A survey boat's sensors hang from a cross arm that swings aft 90 degrees. This piece carries the arm on one of two posts. Datum: the arm's axis, level with the post's middle; x forward.

- Arm: round, 20 mm, running across the boat. It turns by hand against adjustable friction of about 1 N m.
- Post: upright, 20 mm, axis at x −26, with a 4.5 mm cross hole along the arm's direction, 15.5 above the datum.
- A collar on the arm stands 15.4 from the datum. Its hub is 28 across; two fingers reach 23 from the axis and 11 along it. At each end of travel a finger must meet a face aft of the axis, 6 above or 6 below it.
- Loads from a 100 N knock: 18.5 N m on one stop, 240 N fore and aft.
- Wet, sunny. 25 a year.

The piece is two crossed sleeves joined by a web, which is awkward to machine and simple to print. It is sintered PA12 with the arm's bore upright, so that the pinch pulls along the layers.

The arm's sleeve is 32 across and 30 wide, bored 20.1 mm, and slit on its forward side. An M5 screw 22 mm ahead of the axis closes the slit and sets the friction. A coil spring under its nut, pressed to 87 N, keeps the squeeze as the nylon creeps. The post's sleeve is 39 mm tall, with an M4 cross bolt between flat seats for wide washers.

The stop is a lug 12 mm thick, so its faces lie 6 mm above and below the axis. It stands 10 mm out of the cheek and clears the collar's hub by 0.6 mm. At a mean lever of 18.4 mm, 18.5 N m gives 1,005 N: about 14 MPa on the face and up to 34 MPa at the root, where the lug meets the web. The root is the weak spot: it is pulled across the layers, where sintered PA12 breaks at about 42 MPa, so the margin is only 1.2. The first clamp must bear 18.5 N m at both stops before any is fitted. The lug is repeated on the other cheek, so the clamp has no hand.

CAD program (build123d, mm):

```python
"""Cross clamp. Bolted to a post; its pinch is the arm's friction bearing, and the lug on its cheek stops the arm's collar."""

from build123d import *

X, Y, Z = Vector(1, 0, 0), Vector(0, 1, 0), Vector(0, 0, 1)
BASE = (Align.CENTER, Align.CENTER, Align.MIN)
CUT = Mode.SUBTRACT
CLEAR = {3: 3.4, 4: 4.5, 5: 5.5, 6: 6.6}  # clearance holes, ISO 273 medium
LEAD_IN = 0.6
SOCKET_PLAY = 0.4  # of a tube in a printed socket
SLIT = 2  # of a pinch clamp
WIDE_WASHER = (4.3, 12, 1)
POST_X = 90
POST_D = 20
POST_SLEEVE = 28
POST_GRIP = 29
PINCH_GRIP = 18
ARM_X = 116
CLAMP_W, CLAMP_D, CLAMP_Z0, CLAMP_Z1, CLAMP_BOLT_Z, CLAMP_PINCH_X = 30, 32, -16, 23, 15.5, 22
STOP_LUG_T, STOP_LUG_L = 12, 10


def at(point, way=Z, x=None):
    """A place whose own Z points along way."""
    return Plane(Vector(point), x_dir=x, z_dir=way).location


def profile(*points):
    """The half section of a round piece: radius and height."""
    return Face(Wire.make_polygon([(r, 0, z) for r, z in points]))


def boss(d, start, way, length, edge=0.8):
    """Adds a round boss with broken edges."""
    r = d / 2
    outline = profile((0, 0), (r - edge, 0), (r, edge), (r, length - edge), (r - edge, length), (0, length))
    add(Solid.revolve(outline, 360, Axis.Z).moved(at(start, way)))


def drill(d, start, way, depth):
    with Locations(at(start, way)):
        Cylinder(d / 2, depth, align=BASE, mode=CUT)


def bore(d, start, way, depth, through=False):
    """Cuts a bore with a lead-in at its mouth, or at both."""
    r = d / 2
    end = [(r, depth - LEAD_IN), (r + LEAD_IN, depth)] if through else [(r, depth)]
    add(Solid.revolve(profile((0, 0), (r + LEAD_IN, 0), (r, LEAD_IN), *end, (0, depth)), 360, Axis.Z).moved(at(start, way)), mode=CUT)


def block(x0, x1, y0, y1, z0, z1, mode=Mode.ADD):
    with Locations(((x0 + x1) / 2, (y0 + y1) / 2, (z0 + z1) / 2)):
        Box(abs(x1 - x0), abs(y1 - y0), abs(z1 - z0), mode=mode)


def bolt_pad(middle, way, grip):
    """Flat seats for the two washers of a cross bolt."""
    _, d, thickness = WIDE_WASHER
    boss(d + 1, Vector(middle) - way * (grip / 2 - thickness), way, grip - 2 * thickness, 0.4)


def bolt_hole(middle, way, d=CLEAR[4]):
    drill(d, Vector(middle) - way * 30, way, 60)


def faced_hole(middle, way, grip, d=CLEAR[4], washer=WIDE_WASHER):
    """A bolt's hole, spot-faced at both ends for its washers."""
    bolt_hole(middle, way, d)
    for end in (way, -way):
        drill(washer[1] + 0.6, Vector(middle) + end * (grip / 2 - washer[2]), end, 5)


def pinch_lug(middle, way, toward, reach, width=16):
    """The lug of a pinch clamp round a screw along way; it runs reach toward the clamp's bore."""
    with BuildPart() as lug:
        with BuildSketch(Plane(Vector(middle), x_dir=toward, z_dir=way)):
            Circle(width / 2)
            Rectangle(reach, width, align=(Align.MIN, Align.CENTER))
        extrude(amount=PINCH_GRIP / 2, both=True)
        chamfer(lug.faces().filter_by(Plane(Vector(middle), z_dir=way)).edges(), 0.8)
    add(lug.part)


post = X * (POST_X - ARM_X)
with BuildPart() as clamp:
    boss(CLAMP_D, -Y * CLAMP_W / 2, Y, CLAMP_W)
    boss(POST_SLEEVE, post + Z * CLAMP_Z0, Z, CLAMP_Z1 - CLAMP_Z0)
    block(post.X, 0, -11, 11, -13, 13)
    pinch_lug(X * CLAMP_PINCH_X, Z, -X, 12, 24)
    bolt_pad(post + Z * CLAMP_BOLT_Z, Y, POST_GRIP)
    reach = CLAMP_W / 2 + STOP_LUG_L
    block(post.X, -POST_SLEEVE / 2 - 0.6, -reach, reach, -STOP_LUG_T / 2, STOP_LUG_T / 2)
    bore(POST_D + SOCKET_PLAY, post + Z * CLAMP_Z1, -Z, CLAMP_Z1 - CLAMP_Z0, True)
    bore(POST_D + 0.1, -Y * CLAMP_W / 2, Y, CLAMP_W, True)
    block(0, 40, -20, 20, -SLIT / 2, SLIT / 2, CUT)
    bolt_hole(X * CLAMP_PINCH_X, Z, CLEAR[5])
    faced_hole(post + Z * CLAMP_BOLT_Z, Y, POST_GRIP)

result = clamp.part
```
